Carries everything at the tail of an indoor robot that deals with charging. Heights are from the floor; x is from the middle, left positive.

- Base plate: 3 mm steel, top at 133, straight rear edge; the panel is welded to it.
- Contact block, 88 x 38, at x 0, height 156: four M3 screws on 80 x 30, driven from the rear. Live screw heads behind it fill 46 x 22 and need 3 mm of air.
- Sonar at height 120: M3 screws at x ±26, lead in the middle.
- 16 mm charging socket at x -58, height 148.
- Charge board, 36 x 68, at x 63, height 140: holes 26 x 58.
- Infrared receiver board, 54 x 56, facing rearward at height 211: holes 44 x 44.
- 16 mm main switch, pressed from above, at x -62, 20 ahead of the plate's edge.
- Load: 20 N forward from the dock's pins.
- 200 a year.

Three directions are wanted: units facing rearward, a switch facing up, and a receiver standing higher. One 2 mm steel sheet, laser-cut and bent, gives all three. The rear face is 170 mm wide and 74 mm high. Its top folds forward into a shelf for the switch, and from the shelf's front edge a mast 56 mm wide rises to 240 mm for the receiver board.

Cheeks, 28 mm deep, fold forward at both sides and stiffen the face against the dock's push. Each has a 3.3 mm slot for the 3 mm base plate, so the panel slides on from behind until the plate's edge meets it, and is then held square for welding.

The window behind the contact block is 54 x 28 mm, which leaves at least 3 mm round the live heads. The block's screws get M3 threads in the sheet, four turns each. The upper two lie less than 2 mm from the shelf's bend, so they are drilled and tapped after bending. The boards stand on self-clinching standoffs, drilled for after bending where a bend is near.

The model, in OpenSCAD:

```openscad
// Rear panel. Carries the charging bars, sonar, socket and switch, and on its mast the infrared receiver board; its origin lies on the base plate's upper rear edge, 133 above the floor, and y runs rearward.

$fn = 96;
eps = 0.01;

SHEET = 2;
PLATE = 3;
CLEAR_3 = 3.4;  // M3 clearance hole
PANEL_HOLE = 16.2;  // for 16 mm switches and sockets
STANDOFF_D = 4.2;
BASE_Z = 130;
BASE_TOP = BASE_Z + PLATE;
BASE_REAR = 318;
PANEL_X = 85;
PANEL_Z = 104;
PANEL_TOP = 178;
PANEL_DEPTH = 36;
PANEL_CHEEK = 28;
MAST_W = 56;
MAST_TOP = 240;
PANEL_FACE = BASE_REAR + SHEET;
MAST_FACE = PANEL_FACE - PANEL_DEPTH;
CHEEK_SLOT = PLATE + 0.3;  // the base plate passes through each cheek
CONTACT_Z = 156;
BLOCK_HOLES = [80, 30];
CONTACT_WINDOW = [54, 28];
WINDOW_R = 3;
SONAR_Z = 120;
SONAR_SCREW_X = 26;
SOCKET_AT = [-58, 148];
SWITCH_AT = [-62, 298];
CHARGE_HOLES = [26, 58];
CHARGE_AT = [63, 140];
DOCK_HOLES = [44, 44];
DOCK_Z = 211;

mid = SHEET / 2;
top = PANEL_TOP - BASE_TOP;
mast = MAST_FACE - BASE_REAR;
flat_x = PANEL_X - 2 * SHEET;

// The four corners of a hole pattern.
function grid(pitch, at) =
    [for (a = [1, -1], b = [1, -1]) at + [a * pitch.x / 2, b * pitch.y / 2]];

function unit(v) = v / norm(v);
function left(v) = [-v.y, v.x];

// One skin of a sheet with square bends: k = 1 left of the middle line, -1 right of it.
function skin(points, thickness, k) =
    let (n = len(points) - 1, r = 1.5 * thickness, h = k * thickness / 2)
    [
        points[0] + h * left(unit(points[1] - points[0])),
        for (i = [1 : n - 1])
            let (
                u = unit(points[i] - points[i - 1]),
                v = unit(points[i + 1] - points[i]),
                centre = points[i] + r * (v - u),
                skin_r = r - sign(cross(u, v)) * h
            )
            for (a = [0 : 3.75 : 90])
                centre + skin_r * (sin(a) * u - cos(a) * v),
        points[n] + h * left(unit(points[n] - points[n - 1]))
    ];

// The section of a bent sheet, along its middle line.
module bent(points, thickness) {
    right_skin = skin(points, thickness, -1);
    polygon(concat(
        skin(points, thickness, 1),
        [for (i = [len(right_skin) - 1 : -1 : 0]) right_skin[i]]
    ));
}

module holes(places, d) {
    for (p = places) translate(p) circle(d = d);
}

// Cuts an upright sheet whose rear face is at y; heights count from the floor.
module cut_upright(y) {
    translate([0, y + eps, -BASE_TOP])
        rotate([90, 0, 0])
            linear_extrude(SHEET + 2 * eps) children();
}

module panel_and_mast() {
    difference() {
        rotate([90, 0, 90])
            linear_extrude(2 * flat_x, center = true)
                bent([
                    [mid, PANEL_Z - BASE_TOP],
                    [mid, top - mid],
                    [mast - mid, top - mid],
                    [mast - mid, MAST_TOP - BASE_TOP]
                ], SHEET);
        // beside the mast
        for (s = [0, 1])
            mirror([s, 0, 0])
                translate([MAST_W / 2, mast - 2 * SHEET, 0])
                    cube([PANEL_X, 3 * SHEET, MAST_TOP - BASE_TOP + 1]);
    }
}

module cheeks(low, high) {
    translate([0, 0, low])
        linear_extrude(high - low)
            bent([
                [PANEL_X - mid, -PANEL_CHEEK],
                [PANEL_X - mid, mid],
                [-(PANEL_X - mid), mid],
                [-(PANEL_X - mid), -PANEL_CHEEK]
            ], SHEET);
}

difference() {
    union() {
        panel_and_mast();
        cheeks(PANEL_Z - BASE_TOP, -CHEEK_SLOT);
        cheeks(0, top - 3 * SHEET);
    }

    cut_upright(SHEET) {
        translate([0, CONTACT_Z])
            offset(r = WINDOW_R)
                square([CONTACT_WINDOW.x - 2 * WINDOW_R, CONTACT_WINDOW.y - 2 * WINDOW_R], center = true);
        holes(grid(BLOCK_HOLES, [0, CONTACT_Z]), 3);  // M3
        holes([[SONAR_SCREW_X, SONAR_Z], [-SONAR_SCREW_X, SONAR_Z]], CLEAR_3);
        holes([[0, SONAR_Z]], 10);
        holes([SOCKET_AT], PANEL_HOLE);
        holes(grid(CHARGE_HOLES, CHARGE_AT), STANDOFF_D);
    }

    cut_upright(mast)
        holes(grid(DOCK_HOLES, [0, DOCK_Z]), STANDOFF_D);

    translate([SWITCH_AT.x, SWITCH_AT.y - BASE_REAR, top - SHEET - eps])
        cylinder(d = PANEL_HOLE, h = SHEET + 2 * eps);
}
```
